- Covers a generator's terminal box outdoors, and comes off when cables are connected.
- The box measures 414 mm along the shaft and 514 mm across, outside. Its top is a flat rim of folded flanges.
- A foam seal lies on that rim. Spacer rings at the screws stop it at 2 mm.
- Six M5 threads in the rim, from the box's centre: four at 195 mm along and 160 mm across, two at 0 mm along and 245 mm across. They sit in four separate panels that are bolted together, so their positions scatter.
- The screws have flanges 11.8 mm across.
- Rain may fall at up to 60° from upright (IP23).
- A lifting chain hangs 31 mm behind the box's rear face and must pass freely.
- No load but its own weight and engine vibration. Bare hands lift it.
- Make 1,200 a year.

Rain at a slant would strike the seal directly if the lid ended flush with the box. I let it overhang by 10 mm on every side and turn the edges down. The lid measures 434 × 534 mm, and its 10 mm rim hangs 6 mm below the top of the box. At the rear it still stays 21 mm from the chain's centre.

It is cut from 2 mm DC01 and folded on four edges. The rim also stiffens a wide flat sheet that would otherwise drum. Small ears on the flanges close the corners, where four plain folds would leave open notches.

The six holes are 8 mm for M5 screws. That gives 1.5 mm of play in every direction for threads spread over four panels, and the screws' 11.8 mm flanges still cover the holes.

Cut edges are brushed to a 0.2 mm break for the hands that lift it. Then the lid is powder coated.

The model, in CadQuery:

```python
"""Lid, drawn upside down: the origin is the middle of its outer face, x runs along the shaft, and z points down to the box."""

from math import sqrt
import cadquery as cq

BRUSHED_EDGE = 0.2
HEX_Y = 255
BOX_L = 414
BOX_T = 2
BOX_Y = HEX_Y + BOX_T
BOX_BEND = 2 * BOX_T
BOX_SCREW_EDGE = 12
LID_SCREW_Y = 160
LID_OVER, LID_RIM, LID_EARS = 10, 10, (BOX_BEND, BOX_T - 0.4)
LID_HOLE_D = 8  # for M5, whose nuts lie in four bolted panels

SIDES = (-1, 1)
LID_SCREWS = [
    *((i * (BOX_L / 2 - BOX_SCREW_EDGE), j * LID_SCREW_Y) for i in SIDES for j in SIDES),
    *((0, s * (BOX_Y - BOX_SCREW_EDGE)) for s in SIDES),
]


def fold_up(edge, half, height, ear):
    """A flange on the panel's edge at x = edge. Ears run on past both ends of the bend."""
    inner = BOX_BEND - BOX_T
    bend = (
        cq.Workplane("XZ", origin=(edge, 0, 0))
        .moveTo(0, 0)
        .threePointArc((BOX_BEND / sqrt(2), BOX_BEND - BOX_BEND / sqrt(2)), (BOX_BEND, BOX_BEND))
        .lineTo(inner, BOX_BEND)
        .threePointArc((inner / sqrt(2), BOX_BEND - inner / sqrt(2)), (0, BOX_T))
        .close()
        .extrude(half, both=True)
        .edges("%CIRCLE")
        .chamfer(BRUSHED_EDGE)
    )
    upright = (
        cq.Workplane("XY", origin=(edge + inner, 0, BOX_BEND))
        .box(BOX_T, 2 * (half + ear), height - BOX_BEND, centered=(False, True, False))
        .faces(">Z or >Y or <Y")
        .edges()
        .chamfer(BRUSHED_EDGE)
    )
    return bend.union(upright, glue=True)


x, y = BOX_L / 2 + LID_OVER - BOX_BEND, BOX_Y + LID_OVER - BOX_BEND

part = (
    cq.Workplane("XY")
    .box(2 * x, 2 * y, BOX_T, centered=(True, True, False))
    .faces(">Z")
    .workplane(origin=(0, 0, 0))
    .pushPoints(LID_SCREWS)
    .hole(LID_HOLE_D)
)

# Ears close the corners
end_flange = fold_up(y, x, LID_RIM, LID_EARS[0])
side_flange = fold_up(x, y, LID_RIM, LID_EARS[1])
for flange, angle in ((side_flange, 0), (end_flange, 90), (side_flange, 180), (end_flange, 270)):
    # The flanges only touch the panel and each other
    part = part.union(flange.rotate((0, 0, 0), (0, 0, 1), angle), glue=True)

result = part
```
